- Lifts the roller of a microswitch when a pedal shaft turns 6.5°.
- Datum: shaft axis; x forward, z up, y from the roller's mid-plane; mm.
- Seat: a flat on the 6 mm shaft, 17 long, at z 1.8, with M3 tapped holes at y ±3.75.
- Roller: 9.5 across, 4 wide, above the arm. Its lowest point at rest is x −26.5, z −6.5.
- The switch trips after 1.8 ±0.4 of lift and bottoms at 4.2; the trip point must be adjustable at assembly.
- Roller force: 3 N.
- Room: housing wall at x 5.4, floor at z −12, a bracket at y −9.25.
- Dry, inside a sealed housing.
- 30,000 a year.

The seat is above the axis and the roller's underside well below it, so the arm is a cranked strip: flat on the shaft, down 9.8 mm at 60°, then level under the roller. At 26.5 mm from the axis, 6.5° gives about 2.9 mm of lift. That passes the latest trip at 2.2 and stays short of bottoming.

DC01 steel strip, 1.5 mm thick, comes finished from a progressive die and is then zinc plated. Under 3 N it bends only about 0.02 mm, yet a fitter can still set the tip with a tool to trim the trip point. Harder strip would spring back more.

The 15 mm width holds both 3.4 mm screw holes side by side and leaves 1.75 mm to the bracket. The tip runs 4.5 mm past the roller's centre, so the roller stays on it through the swing. Inner bend radii equal the thickness.

CAD program (CadQuery, mm):

```python
"""Arm. Here z 0 is its underside, on the shaft's flat, 1.8 above the shaft axis; x and y are as in the brief."""

from math import radians, tan
import cadquery as cq

CLEAR = {3: 3.4, 4: 4.5, 5: 5.5}  # clearance holes for screws
PIVOT_Z = 20
FLAT = 1.8
ROLLER_REST = 32
SWITCH_Z = 45.5
ARM_T, ARM_W, ARM_CORNER, ARM_SCREW_PITCH = 1.5, 15, 2, 7.5
ARM_BACK, ARM_KNEE, ARM_REACH = 4, 7, 31  # from the shaft's axis
ARM_BEND, ARM_DROP = 60, PIVOT_Z + FLAT + ARM_T - (SWITCH_Z - ROLLER_REST)  # its tip is bent to trim the trip point

foot = -ARM_KNEE - ARM_DROP / tan(radians(ARM_BEND))
miter = ARM_T / 2 * tan(radians(ARM_BEND / 2))

# corners of the bends, as (x, z)
knee_top = (-ARM_KNEE - miter, ARM_T)
knee_bottom = (-ARM_KNEE + miter, 0)
foot_top = (foot - miter, ARM_T - ARM_DROP)
foot_bottom = (foot + miter, -ARM_DROP)


def bend_edge(point):
    """Selects the edge across the arm at a corner of its profile."""
    return cq.selectors.NearestToPointSelector((point[0], 0, point[1]))


arm = (
    cq.Workplane("XZ")
    .polyline([
        (ARM_BACK, ARM_T),
        knee_top,
        foot_top,
        (-ARM_REACH, ARM_T - ARM_DROP),
        (-ARM_REACH, -ARM_DROP),
        foot_bottom,
        knee_bottom,
        (ARM_BACK, 0),
    ])
    .close()
    .extrude(ARM_W / 2, both=True)
    # outside and inside of the bends
    .edges(bend_edge(knee_top) + bend_edge(foot_bottom)).fillet(2 * ARM_T)
    .edges(bend_edge(knee_bottom) + bend_edge(foot_top)).fillet(ARM_T)
    .edges("|Z").fillet(ARM_CORNER)
)

result = (
    arm.copyWorkplane(cq.Workplane("XY", origin=(0, 0, ARM_T)))
    .pushPoints([(0, -ARM_SCREW_PITCH / 2), (0, ARM_SCREW_PITCH / 2)])
    .hole(CLEAR[3])
)
```
